At the outer end of each arm of a spraying drone, a power socket sits inside a carbon-fibre tube with a 37 mm bore. Something must hold it in the middle, off the carbon, which conducts and chafes. Four per craft, so 8,000 a year.

The socket's body is 21 x 10 mm with 3 mm corners and 32 mm long. Its face lies 10 mm inside the tube's mouth, and its cable leaves at the back. To connect a motor, the user pulls socket and holder out of the tube by the cable's slack, plugs in, and pushes both back by hand. This happens a few times a season.

The only loads are the socket's weight of 8 g, its cable and the vibration of the motor. Spray mist and rinsing water reach the tube's mouth.

The holder must grip both tube and socket, yet come out by hand, so I let soft sponge do it by squeeze alone. There is nothing to screw or snap.

A disc of closed-cell EPDM sponge is cut from 10 mm sheet on a steel-rule die. The die is cheap, and the flat shape needs nothing more.

The disc is 38.5 mm across for a 37 mm bore, and its window is 19.5 x 8.5 mm for the 21 x 10 mm socket. Both are therefore pressed by 0.75 mm on each side, enough to damp vibration and light enough to pull out.

Its 10 mm thickness keeps the socket from tilting, and covers under a third of the socket's length, so fingers can hold the rest while plugging in. Closed cells don't soak up rinsing water.

The model, in CadQuery:

```python
"""Plug bung. Sponge that holds the drive's plug clear of the carbon; both pull out of the tube for plugging"""

import cadquery as cq

TUBE_BORE = 37
DRIVE_PLUG = (21, 10, 32)
BUNG = 10
BUNG_SQUEEZE = 0.75
BUNG_D, BUNG_WINDOW = TUBE_BORE + 2 * BUNG_SQUEEZE, (DRIVE_PLUG[0] - 2 * BUNG_SQUEEZE, DRIVE_PLUG[1] - 2 * BUNG_SQUEEZE, 2)

window = (
    cq.Workplane("XY")
    .rect(BUNG_WINDOW[0], BUNG_WINDOW[1])
    .extrude(BUNG)
    .edges("|Z")
    .fillet(BUNG_WINDOW[2])
)

bung = cq.Workplane("XY").circle(BUNG_D / 2).extrude(BUNG).cut(window)

result = bung
```
